A suction hose runs along a robot arm in plastic rings, and each ring stands off a thin steel strap round the arm. Design the piece between ring and strap; 2,000 are needed a year.

Take the strap's outer crest as datum. The strap is 1.5 mm thick, curved to an outside radius of 53 to 72 mm, and has a 5.5 mm hole. An M5 × 25 screw with a very low head comes from inside the strap, through your piece, into a thread in the acetal ring. The ring has a round seat there, 16 mm across and 2 mm deep, whose floor lies 29 mm from the hose's centre. The ring's body must clear the strap by at least 8 mm. A snagged hose can pull sideways with 20 N at its centre. The air is dusty but dry.

One screw already joins strap and ring, so the post only has to be a stiff tube round it. I turn it from 6061 bar, with both ends square and broken by 0.5 mm chamfers.

It is 15.8 mm across, which drops into the 16 mm seat and keeps the ring from sliding off sideways. The 5.5 mm bore clears the screw. The length is 13 mm: 2 mm sit in the ring, so 11 mm of air remain above the strap, and the 25 mm screw still reaches about 10 mm into the acetal, twice its diameter.

A 20 N pull acts 42 mm above the strap and tips the post with 0.84 Nm, which the clamped ends resist. The lower end is left flat. On the tightest strap its sides stand about 0.5 mm clear, which I accept to avoid a milled saddle that would need clocking.

The model, in CadQuery:

```python
"""Hose post."""

import cadquery as cq

LEAD_IN = 0.5
CLEARANCE = {2.5: 2.9, 3: 3.4, 4: 4.5, 5: 5.5, 6: 6.6, 8: 9}
POST_R = 8
POST = 13

result = (
    cq.Workplane("XY")
    .circle(POST_R - 0.1)
    .extrude(POST)
    .edges("%CIRCLE")
    .chamfer(LEAD_IN)
    .faces(">Z")
    .workplane(origin=(0, 0, POST))
    .hole(CLEARANCE[5])
)
```
